Cables leave a robot joint through a hole in its drive board. Design the lining that keeps them, and dirt, off the electronics.

Measure in mm rearward from the board's rear face. The board is 1.6 thick and its hole is 28.2. Behind it, the cover's sleeve ends at 0.8, with a 26 bore and 30 outside. In front, a cable tube ends at −4.7; it is 23.5 outside, tapers to 22.5 over its last millimetre, and turns at up to 20 rpm. Another board with a 26 hole lies ahead, its rear face at −9.6.

There is no room for screws, and the lining must not conduct. It carries no load beyond cables rubbing on it. We need 1,000 a year.

Acetal insulates and is smooth against cables. At this number the guard is turned and parted off from tube.

The board and the cover's sleeve can hold it between them. A flange 30 mm across and 0.7 mm thick lies in their 0.8 mm gap, so no fastener is needed.

The body is 28 mm outside, 0.1 mm clear all round in the board's hole. It reaches forward to −7.7, which laps the tube's end by 3 mm and stays 1.9 mm off the next board. Its 24.5 mm bore leaves 0.5 mm round the turning tube.

At the rear the bore opens over 2 mm to 26 mm, level with the cover's sleeve, so a cable pushed in from behind finds no step there. The front edge is chamfered to enter the board.

The part in OpenSCAD (millimetres):

```openscad
/* Bore guard.  It lines the drive board's hole and laps the tube's end, to keep cables and dirt off the electrics.

Its flange is shut in between the board and the cover's sleeve.
z runs rearward, and the board's rear face is at z = 56.7 */

$fn = 96;

EDGE = 0.3;  // broken edge
LEAD = 0.5;  // lead-in chamfer
TUBE_END_Z = 52;
RAMP = 1;  // half the length over which the bore opens at the rear
BOARD_T = 1.6;
TRACK_Z = 42.1;
TRACK_T = 2;
HEAD_T = 0.9;
HEAD_GAP = 0.5;
ENCODER_Z = TRACK_Z + TRACK_T + HEAD_GAP + HEAD_T;
POST_H = 8;
DRIVE_Z = ENCODER_Z + BOARD_T + POST_H;
DRIVE_TOP = DRIVE_Z + BOARD_T;
GUARD_D = 28;
GUARD_BORE = 24.5;
GUARD_Z = TUBE_END_Z - 3;
GUARD_FLANGE_T = 0.7;
COVER_BORE = 26;
COVER_SLEEVE_D = 30;

GUARD_TOP = DRIVE_TOP + GUARD_FLANGE_T;

module guard() {
    rotate_extrude()
        polygon([
            [COVER_BORE / 2, GUARD_TOP],
            [COVER_SLEEVE_D / 2, GUARD_TOP],
            [COVER_SLEEVE_D / 2, DRIVE_TOP],
            [GUARD_D / 2, DRIVE_TOP],
            [GUARD_D / 2, GUARD_Z + LEAD],
            [GUARD_D / 2 - LEAD, GUARD_Z],
            [GUARD_BORE / 2 + EDGE, GUARD_Z],
            [GUARD_BORE / 2, GUARD_Z + EDGE],
            [GUARD_BORE / 2, GUARD_TOP - 2 * RAMP]
        ]);
}

guard();
```
